The right objective of a pair of binoculars has to slide 4 mm along its axis to focus, driven from the hinge 19.7 mm away. Design its carrier; we need 100,000 a year.

Heights are from the body's front end, with the focus at infinity; travel is 3.2 mm forward and 0.8 back. The body offers a 26 mm bore up to z 13 and a 24 mm bore at z 21.4 to 24.5, which the carrier must keep shut against dust at every position. Between hinge and bores is a slot 6.2 mm wide.

The lens is 23 mm across and 4 thick, its rear rim at z 10.5, with 21.8 mm clear. It is shifted up to 0.4 mm sideways for alignment, then fixed.

The drive nut has a groove 2.8 mm wide from z 13.4, with an 8.2 mm neck and 11.5 mm flanges. A notch 2.5 mm wide, starting 4.3 mm from its axis, runs 4.8 mm down from its top at z 17.2. Right below the notch, from z 12.4 down to 9.6, the left carrier's fork turns in a groove of its own. The carrier must keep the nut from turning against 0.3 N m.

Sliding faces with draft would rock, so the ABS mould splits along the axis and leaves them straight. Flats 0.1 mm deep keep the parting line off the bores. The head is 25.92 mm across and the skirt 23.92, each gauged to 0.075 mm either way. The skirt reaches z 27.7, so it still closes the upper bore when the lens is fully forward.

The lens pocket is 23.8 mm wide, which gives the 0.4 mm shift all round. It ends in a shoulder with a 21.8 mm opening.

A 2.75 mm thick fork runs in the nut's groove with 0.05 mm of play, so little focus is lost on reversal. A key 2.4 mm wide enters the notch and stops the nut from turning. The arm is 6 mm wide, to bear on the slot's sides and pass the torque to the body. The tines stand 0.3 mm off the nut's neck, so they don't carry it.

The model, in FreeCAD:

```python
"""Right cell."""

from math import cos, radians, sin, tan
import FreeCAD as App
import Part
from FreeCAD import Vector

EYE = Vector(35.5, 13, 0)  # eyepiece axis
PRISM_STEP, PRISM_ANGLE = 13, radians(72)  # each prism shifts the beam by one step
CORNER = EYE - Vector(sin(PRISM_ANGLE), -cos(PRISM_ANGLE), 0) * PRISM_STEP
OBJECTIVE = CORNER - Vector(cos(PRISM_ANGLE), sin(PRISM_ANGLE), 0) * PRISM_STEP
REACH = OBJECTIVE.Length
APERTURE, OBJECTIVE_D, OBJECTIVE_T, OBJECTIVE_Z = 22, 23, 4, 6.5
OBJECTIVE_SHIFT = 0.4  # each way on its seat: this collimates the finished binocular
DRAFT = 0.6
PLAY = 0.1
NEAR, FAR = -3.2, 0.8  # travel of the objectives from infinity
SPINDLE_Z = 5.4
SHOULDER_Z = 18
NUT_Z, NUT_TOP_Z = SPINDLE_Z - NEAR, SHOULDER_Z - FAR
NUT_FLANGE_T = 1
NUT_NECK_D = 8.2
FORK_GROOVE = 2.8
FORK_PLAY = 0.05
KEY_W = 2.5
KEY_R = 4.3
LEFT_ARM_Z, RIGHT_ARM_Z = NUT_Z + NUT_FLANGE_T, NUT_TOP_Z - NUT_FLANGE_T - FORK_GROOVE
ARM_W, NECK_W, FORK_R, TINE, TINE_ROOM = 6, 5.2, 5.8, 2.5, 0.3
NOTCH_DEEP = 2 * NUT_FLANGE_T + FORK_GROOVE
GUIDE_D = 26
BAND_D = 24
CELL_FIT = 0.08
CELL_Z, CELL_TOP_Z, PARTING_FLAT = 4.5, 27.7, 0.1
POCKET_D, OBJECTIVE_SEAT_Z = OBJECTIVE_D + 2 * OBJECTIVE_SHIFT, OBJECTIVE_Z + OBJECTIVE_T


def lean(height, angle=DRAFT):
    return height * tan(radians(angle))


def tongue(tip, end, r, height):
    """A bar along x, round at its tip and square at its end."""
    centre = tip + r if end > tip else tip - r
    nose = Part.Arc(Vector(centre, -r, 0), Vector(tip, 0, 0), Vector(centre, r, 0)).toShape()
    sides = Part.makePolygon([
        Vector(centre, r, 0),
        Vector(end, r, 0),
        Vector(end, -r, 0),
        Vector(centre, -r, 0),
    ])
    return Part.Face(Part.Wire([nose] + sides.Edges)).extrude(Vector(0, 0, height))


right = True

# Head and skirt slide in the shell; the fork, toward -x, runs in a groove of the focus nut
arm_z, seat = (RIGHT_ARM_Z if right else LEFT_ARM_Z) + FORK_PLAY / 2, APERTURE / 2 - 0.1
head, skirt, fork_t = (GUIDE_D - CELL_FIT) / 2, (BAND_D - CELL_FIT) / 2, FORK_GROOVE - FORK_PLAY
# The right arm fills the shell's slot, which takes the knob's torque at the stops and so spares the tines
neck, room = (ARM_W, TINE_ROOM) if right else (NECK_W, PLAY)

# The objective's pocket, below the seat, has room all round to collimate
profile = [
    Vector(x, 0, z)
    for x, z in (
        (POCKET_D / 2 + lean(OBJECTIVE_SEAT_Z - CELL_Z), CELL_Z),
        (head, CELL_Z),
        (head, OBJECTIVE_SEAT_Z + 0.4),
        (skirt, OBJECTIVE_SEAT_Z + 1.8),
        (skirt, CELL_TOP_Z - 0.6),
        (skirt - 0.35, CELL_TOP_Z),
        (seat - lean(CELL_TOP_Z - OBJECTIVE_SEAT_Z), CELL_TOP_Z),
        (seat, OBJECTIVE_SEAT_Z),
        (POCKET_D / 2, OBJECTIVE_SEAT_Z),
    )
]
cell = Part.Face(Part.makePolygon(profile + profile[:1])).revolve(Vector(0, 0, 0), Vector(0, 0, 1), 360)

for z, r in ((CELL_Z, head), (OBJECTIVE_SEAT_Z + 1.4, skirt)):  # flats keep the parting line off the sliding faces
    for x in (r - PARTING_FLAT, PARTING_FLAT - r - 2):
        cell = cell.cut(Part.makeBox(2, ARM_W, CELL_TOP_Z, Vector(x, -ARM_W / 2, z)))

neck_l = REACH - skirt + 0.5
fork = Part.makeCylinder(FORK_R, fork_t)
fork = fork.fuse(Part.makeBox(neck_l, neck, fork_t, Vector(0, -neck / 2, 0)))
fork = fork.cut(tongue(NUT_NECK_D / 2 + 2 * PLAY, -1.5 * FORK_R, NUT_NECK_D / 2 + room, fork_t))
fork = fork.cut(Part.makeBox(2 * FORK_R, 3 * FORK_R, fork_t, Vector(-TINE - 2 * FORK_R, -1.5 * FORK_R, 0)))
cell = cell.fuse(fork.translated(Vector(-REACH, 0, arm_z)))

if right:  # a key in two of its flanges keeps the nut from turning, and ends above the left fork
    key_r, key_l = (KEY_W - PLAY) / 2, REACH - skirt - KEY_R + 0.3
    key = tongue(0, key_l, key_r, 2 * PLAY - NOTCH_DEEP)
    cell = cell.fuse(key.translated(Vector(KEY_R + 2 * PLAY - REACH, 0, NUT_TOP_Z)))

result = cell.removeSplitter()
Part.show(result)
```
